A delivery robot's chassis is an open-topped channel of 3 mm aluminium. One member across each end has to tie its two top lips together. Measure from the middle of the channel's top face.

Requirements:
- The lips' edges lie 142 mm to either side; the member has to join them and the 3 mm end wall beside it.
- Its top is flush with the lips and carries a sponge gasket, which covers a strip from 3 to 30 mm from the chassis end.
- At the rear, a key lock of 12 mm diameter passes lengthwise through end wall and member, 15 mm below the top face. The lock reaches 42 mm in from the wall's outer face, and its 3 mm nut sits behind the member.
- A wheel striking a kerb loads one side of the channel with 224 N m.
- 80 are needed a year.

The gasket needs a flat top, the lock a flat back for its nut, and the lips a stiff tie. Square tube gives all three straight from the saw. I take 30 × 30 × 2 mm in 6063-T6, which welds to the aluminium channel, and cut it 284 mm long to fit between the lips.

Standing against the end wall, the tube covers the gasket's whole strip. Its depth also suits the lock: 3 mm of wall, 30 of tube and 3 of nut make 36 mm, within the lock's 42.

A 12.5 mm hole goes through both walls at mid-length and mid-height, 15 mm below the top, and leaves the lock 0.5 mm of play. The lock is only at the rear, but drilling both members makes one part serve either end.

CAD program (CadQuery, mm):

```python
"""Cross member, drawn about its own middle, which lies 15 mm below the channel's top face: z runs across the channel, x along it, y up. At the rear its cross hole takes the key lock."""

import cadquery as cq

TRAY_W = 344
TRAY_LIP, CROSS, CROSS_WALL = 30, 30, 2  # top flanges and square cross tubes
LOCK_D = 12

tube = (
    cq.Workplane("XY")
    .rect(CROSS, CROSS)
    .rect(CROSS - 2 * CROSS_WALL, CROSS - 2 * CROSS_WALL)
    .extrude(TRAY_W / 2 - TRAY_LIP, both=True)
)
lock_hole = cq.Workplane("YZ").circle((LOCK_D + 0.5) / 2).extrude(CROSS, both=True)

result = tube.cut(lock_hole)
```
